In a blower's silencer, air should run straight through while its sound spreads sideways into foam. The part wanted is the duct between air and foam.

- Foam: a soft sleeve with a 60 mm bore, 180 mm long. The duct has to keep it out of the air stream yet leave about a quarter of its inner surface open.
- Ends: a flange with a gasket closes the casing at each end, 180 mm apart. Both have a Ø55 opening and must hold the duct in place. They have to seal on the casing, so the duct must never hold them apart.
- Flow: 300 m³/h without narrowing the Ø55 passage, in either direction.
- The duct is pushed in from one end, after the foam.
- Air is filtered but may be damp; the surroundings are at -15 to 40 °C.
- Two silencers per blower make 6,000 a year.

I make the duct from 0.8 mm galvanised sheet: slotted flat by laser, rolled and welded along one seam. Cutting flat is quicker than cutting a finished tube, and the zinc resists damp air without painting the whole tube. Welding burns it off along the seam, though, so that strip is brushed clean and coated, inside and out, with zinc-rich paint that stands the blower's hot air.

Outside it is Ø60, to fill the foam's bore. Inside that leaves 58.4 mm, wider than the 55 mm ports, so the flow isn't throttled. The ports' edges overlap the tube's ends and keep it from sliding out.

It is 179.4 mm long. The 0.6 mm of play ensures that the flanges clamp on the casing and not on the tube.

There are 64 slots of 34 x 4 mm, in four rows of sixteen. They open 8,700 of 33,800 mm², or 26%. They run lengthwise, with 8 mm of metal between them, and are narrow enough to hold the foam back. The seam lies midway between two slots, so the weld runs through unbroken metal.

CAD program (build123d, mm):

```python
"""Mesh tube."""

from build123d import *

SILENCER_L = 180
MESH_D = 60
MESH_L = SILENCER_L - 0.6
MESH_T = 0.8
MESH_SLOT = (34, 4)
MESH_ROUND = 16
MESH_ROWS = 4
MESH_PITCH = 42
CUT = Mode.SUBTRACT


def outline(points):
    with BuildSketch() as sketch:
        corners = [p[:2] for p in points]
        area = sum(a[0] * b[1] - a[1] * b[0] for a, b in zip(corners, corners[1:] + corners[:1]))
        Polygon(*(corners if area > 0 else corners[::-1]), align=None)
        for u, v, radius in (p for p in points if len(p) == 3):
            fillet(sketch.vertices().sort_by_distance((u, v, 0))[0], radius)
    return sketch.sketch


def revolved(points):
    with BuildPart() as body:
        with BuildSketch(Plane.XZ):
            add(outline(points))
        revolve(axis=Axis.Z)
    return body.part


def ring_section(r0, r1, z0, z1, flare=0):
    return [(r0, z0), (r1, z0), (r1 + flare, z1), (r0, z1)]


def ring(*sizes):
    return revolved(ring_section(*sizes))


with BuildPart() as slots:
    with BuildSketch(Plane.YZ.offset(MESH_D / 2 - 3)):
        with Locations((0, MESH_L / 2)), GridLocations(0, MESH_PITCH, 1, MESH_ROWS):
            Rectangle(*MESH_SLOT, rotation=90)
    extrude(amount=5)
with BuildPart() as tube:
    add(ring(MESH_D / 2 - MESH_T, MESH_D / 2, 0, MESH_L))
    with PolarLocations(0, MESH_ROUND, 180 / MESH_ROUND):
        add(slots.part, mode=CUT)

result = tube.part
```
